- Rain that runs down a kiosk's top rail must not drip onto the louvred double doors below. This part throws it clear.
- Datum: the wall's face and the head of the 1620 wide doorway.
- The rail's flat face stands 10 proud of the wall, from 30 to 110 above the head. The rail carries the part.
- The door leaves end 4 below the head and stand 18 proud of the wall; their louvres reach 28. The leaves swing outward under the part.
- The roof's fascia stands 35 out from the wall, from 110 above the head.
- Outdoors, -45 to +40 °C.
- 300 a year.

Water has to leave the steel further out than the louvres, which stand 28 from the wall. The strip's lip reaches about 40, so drops fall 12 clear of them.

It is 2 mm DC01 sheet, laser cut and folded once. The upright leg is 18 high and lies flat on the rail for the weld. The other leg is 36 long and slopes down at 35°, so water runs off and none stands against the seam. Its lip ends about 40 above the head, so the open doors pass underneath.

The length of 1740 runs 60 past the doorway at each side, which keeps water from the strip's ends off the leaves.

The part in FreeCAD (millimetres):

```python
"""Drip strip. The origin is on the rail's face, 10 out from the wall and 62 above the doorway's head, at the doorway's middle; Y points inward and Z up."""

import FreeCAD as App
import Part
from FreeCAD import Vector
from math import cos, radians, sin, tan

SKIN = 2
DRIP_L = 1740
DRIP_LEG = 18
DRIP_OUT = 36
DRIP_FALL = 35


def polar(r, angle, about):
    """Point at a radius and angle about another, in the YZ plane."""
    return about + Vector(0, r * cos(radians(angle)), r * sin(radians(angle)))


def make_drip_strip():
    x = -DRIP_L / 2
    turn = 90 - DRIP_FALL
    # the inside radius is one thickness
    r_in = SKIN
    r_out = r_in + SKIN
    centre = Vector(x, -r_out, (r_in + SKIN / 2) * tan(radians(turn / 2)))
    # end of the middle line
    tip = polar(DRIP_OUT, 180 + DRIP_FALL, Vector(x, -SKIN / 2, 0))

    top_out = Vector(x, 0, DRIP_LEG)
    top_in = Vector(x, -SKIN, DRIP_LEG)
    tip_out = polar(SKIN / 2, -turn, tip)
    tip_in = polar(SKIN / 2, 180 - turn, tip)
    outer = [polar(r_out, a, centre) for a in (0, -turn / 2, -turn)]
    inner = [polar(r_in, a, centre) for a in (-turn, -turn / 2, 0)]

    section = Part.Wire([
        Part.LineSegment(top_out, outer[0]).toShape(),
        Part.Arc(*outer).toShape(),
        Part.LineSegment(outer[2], tip_out).toShape(),
        Part.LineSegment(tip_out, tip_in).toShape(),
        Part.LineSegment(tip_in, inner[0]).toShape(),
        Part.Arc(*inner).toShape(),
        Part.LineSegment(inner[2], top_in).toShape(),
        Part.LineSegment(top_in, top_out).toShape(),
    ])
    return Part.Face(section).extrude(Vector(DRIP_L, 0, 0))


result = make_drip_strip()
Part.show(result)
```
